Please design the rib that stiffens the floor of a small warehouse vehicle. It stands upright across an 8 mm steel base plate, between two side rails whose inner faces are 508 mm apart. Measure from mid-length and from the plate's top face.

The plate has two slots for it, 40.25 × 8.25 mm, centred 215 mm either side of the middle. Two things must pass at floor level, both 72 mm either side of the middle. In one position it is a roller chain that takes 13 mm of width and reaches 11 mm up. In another it is a battery's locating noses, 22 wide and 13.5 high. One design must serve all positions.

A lift jack stands midway between two ribs and presses down with up to 3.6 kN, so count on 1.8 kN at mid-length. The chassis is a welded steel structure, used indoors. We need 600 a year.

The rib is a beam of 508 mm between the rails, so I cut it from 8 mm S355 plate, 60 mm high. The laser makes the whole outline, and there is nothing to bend or machine.

Two tabs of 40 × 6 mm drop into the base plate's slots and place the rib for welding. They end 2 mm short of the plate's underside, which leaves room for a weld there.

Two gates, 24 wide and 14 high, open at the lower edge. They clear the battery's noses by 1 mm a side and 0.5 mm above, and the chain by more. With both gates in every rib, one piece fits all positions.

The gates are the weak section, with 46 mm of height left. At their inner edge the moment is 900 N × 194 mm = 175 Nm, which gives 62 MPa with no help from the base plate. At mid-length it is 48 MPa.

The model, in CadQuery:

```python
"""Cross rib, drawn lying flat: x runs from mid-length, y is the height above the base plate's top face, and z is the thickness."""

import cadquery as cq

TAB = (40, 6)
RAIL_X = 264
RAIL_T = 10
RIB_T = 8
RIB_H = 60
RIB_TAB = 215
RIB_GATE = (24, 14)
RIB_GATE_X = 72

# for the chain, or the battery's noses
gates = (
    cq.Workplane("XY")
    .pushPoints([(RIB_GATE_X, 0), (-RIB_GATE_X, 0)])
    .rect(RIB_GATE[0], 2 * RIB_GATE[1])
    .extrude(RIB_T)
    .edges("|Z")
    .fillet(1)
)

rib = (
    cq.Workplane("XY")
    .box(2 * (RAIL_X - RAIL_T), RIB_H, RIB_T, centered=(True, False, False))
    .union(
        cq.Workplane("XY")
        .pushPoints([(RIB_TAB, -TAB[1] / 2), (-RIB_TAB, -TAB[1] / 2)])
        .rect(*TAB)
        .extrude(RIB_T)
    )
    .cut(gates)
)

result = rib
```
